- The base of a dispensing head that people lift out of an instrument by hand and put back.
- Datum: midway between two 6 mm dock dowels at y ±40; x rearward, underside z 0. Dowels rise 8.3 mm into it.
- The dock supports x -77 to 47, y ±98, save for a notch round the tip holder, from the front edge back to x -48, y ±31. Behind the dock the instrument's roof lies 7 mm below the underside. Clamps press with 250 N each at x 2, y ±88.
- Below: a tip holder with four outlets at x -65, 9 mm apart; dowels at x -68 and M4 threads at x -57, y ±23. Feed tubes enter from above; valve leads run to a connector box, over a 1 mm cover held by M3 screws at x 65, y ±72 and x 85, y ±53.
- Above: box, M3 on 59 x 40 mm about x 89; air post, M6 at x 18; four bottle brackets, M4 26 mm apart about x -28 and 35.5, y ±86.
- A magnet, 36 x 14 x 5 mm, with two M3 threads 22 mm apart, at x -9, y -20, must come within 5 mm of a switch 3 mm below the underside.
- Outlets return within 0.1 mm.
- 40 a year.

Everything on the head takes its place from this plate, so I mill it from 10 mm 6061 tooling plate, 203 x 204 mm, and ream the holes for dock and tip holder in one set-up.

The dock holes are 6.04 mm with a lead-in below. A play of 0.04 mm over 80 mm, carried 65 mm forward to the outlets, keeps them within about 0.08 mm from one docking to the next.

The underside must sit flat on the dock, so the valve leads lie in a groove 6 mm deep, with a shallow recess for a cover, and rise through a window into the box. The magnet sits in a 5.5 mm pocket, which puts it 3.5 mm from the switch. The screws for box, air post and grips come from below and are counterbored.

A slot above the outlets passes the feed tubes. Finger slots near the rear edge would not do for lifting: the roof lies 7 mm below the plate there, and a finger needs about 15 mm to hook under it. So the plate carries two upright grips, each on an M6 x 16 screw at x 100, y ±88. I ask the head's designer for these grips: round, 25 mm in diameter and 90 mm high, with an M6 thread 15 mm deep. Threadlocker keeps a twisting hand from loosening them. They stand behind the head's centre of mass, so both hands must hold it level. Bracket threads go straight into the plate. It is anodised black.

CAD program (CadQuery, mm):

```python
"""Head plate. The origin lies 15 mm in front of the brief's datum: the dock dowels stand at x = 15."""

import cadquery as cq

MAGNET = (36, 14, 5)
MAGNET_HOLE_X = 11
DOCK_FIT = 6.04
HEAD_SWITCH_AT = (6, -20)
DOCK_PINS = [(15, -40), (15, 40)]
HEAD_T = 10
HEAD_FRONT = -64
HEAD_REAR = 139
HEAD_Y = 102
GRIP_X, GRIP_Y = 115, 88  # upright grips
TIP_X = -50
HOLDER_BOLTS = [(-42, -23), (-42, 23)]
HOLDER_PINS = [(-53, -23), (-53, 23)]
WIRE_Y = 11.5
LEAD_COVER_T, LEAD_COVER_PLAY, LEAD_COVER_BOLTS = 1, 0.1, [(x, s * y) for x, y in ((80, 72), (100, 53)) for s in (-1, 1)]  # their tips show on the head plate
BOTTLE_X = (-13, 50.5)
FOOT_HOLE_X = 13
FOOT_HOLE_Y = 86
MANIFOLD_X = 33
BOX_X = 104
BOX_BOLT_X = 29.5
BOX_BOLT_Y = 20
BOX_SINK = 4.5
CLEAR = {3: 3.4, 4: 4.5, 5: 5.5, 6: 6.6}
SINK = {3: 6, 4: 8, 5: 9.5, 6: 11}
TIGHT = {3: 2.99, 5: 4.98, 6: 5.98}  # reamed holes that hold an m6 dowel
SIDES = (-1, 1)
TOP = cq.Workplane("XY", origin=(0, 0, HEAD_T))
BOTTOM = cq.Workplane(cq.Plane(origin=(0, 0, 0), xDir=(1, 0, 0), normal=(0, 0, -1)))


def grid(a, b, at=(0, 0)):
    return [(at[0] + i * a, at[1] + k * b) for i in SIDES for k in SIDES]


def block(x, y, height, radius):
    """A block between the given bounds, standing on z = 0, its upright edges rounded."""
    return (
        cq.Workplane("XY")
        .center(sum(x) / 2, sum(y) / 2)
        .rect(x[1] - x[0], y[1] - y[0])
        .extrude(height)
        .edges("|Z")
        .fillet(radius)
    )


def span(half, at=0):
    return at - half, at + half


HEAD_MAGNET_BOLTS = [(HEAD_SWITCH_AT[0] + s * MAGNET_HOLE_X, HEAD_SWITCH_AT[1]) for s in SIDES]
BRACKET_BOLTS = [(x + k * FOOT_HOLE_X, s * FOOT_HOLE_Y) for s in SIDES for x in BOTTLE_X for k in SIDES]
BOX_BOLTS = grid(BOX_BOLT_X, BOX_BOLT_Y, (BOX_X, 0))


def lead_cover(play, thickness):
    """A tongue under the valve leads' groove, whose tip lies on the tip holder, and a plate under their window."""
    (x0, x1), half, side = span(22 + play, BOX_X - 14), 78 + play, 5 + play
    tip, middle = TIP_X + 10 - play, WIRE_Y + 0.5
    return (
        cq.Workplane("XY")
        .polyline([
            (tip, middle - side),
            (x0, middle - side),
            (x0, -half),
            (x1, -half),
            (x1, half),
            (x0, half),
            (x0, middle + side),
            (tip, middle + side),
        ])
        .close()
        .extrude(thickness)
        .edges("|Z")
        .fillet(3.5)
    )


MAGNET_SINK = MAGNET[2] + 0.5

plate = (
    block((HEAD_FRONT, HEAD_REAR), span(HEAD_Y), HEAD_T, 9)
    .cut(block(span(4.5, TIP_X), span(18), HEAD_T, 4))  # feed tubes
    .cut(block((TIP_X, TIP_X + 30), span(17.5), 6, 3.5))  # valve plugs and leads
    .cut(block((TIP_X + 10, BOX_X - 8), span(4, WIRE_Y), 6, 3.5))
    .cut(lead_cover(0.5, LEAD_COVER_T + LEAD_COVER_PLAY))
    .cut(block((BOX_X - 24, BOX_X + 4), span(7, WIRE_Y), HEAD_T, 6))
    .cut(block(span(MAGNET[0] / 2 + 1, HEAD_SWITCH_AT[0]), span(MAGNET[1] / 2 + 1, HEAD_SWITCH_AT[1]), MAGNET_SINK, 3.5))  # the head switch's magnet
)

plate = (
    plate.copyWorkplane(TOP)
    .pushPoints(LEAD_COVER_BOLTS).hole(3)
    .copyWorkplane(TOP)
    .pushPoints(HEAD_MAGNET_BOLTS).hole(CLEAR[3])
    .copyWorkplane(TOP)
    .pushPoints(HOLDER_BOLTS).cboreHole(CLEAR[4], SINK[4], 5)
    .copyWorkplane(BOTTOM)
    .pushPoints(BOX_BOLTS).cboreHole(CLEAR[3], SINK[3], BOX_SINK)
    .copyWorkplane(BOTTOM)
    .pushPoints([(MANIFOLD_X, 0)] + [(GRIP_X, s * GRIP_Y) for s in SIDES]).cboreHole(CLEAR[6], SINK[6], 6.5)  # air post and grips
    .copyWorkplane(TOP)
    .pushPoints(BRACKET_BOLTS).hole(4)
    .copyWorkplane(BOTTOM)
    .pushPoints(DOCK_PINS).cskHole(DOCK_FIT, DOCK_FIT + 1, 90)  # a lead-in of 0.5
    .copyWorkplane(TOP)
    .pushPoints(HOLDER_PINS).hole(TIGHT[3])
)

result = plate
```
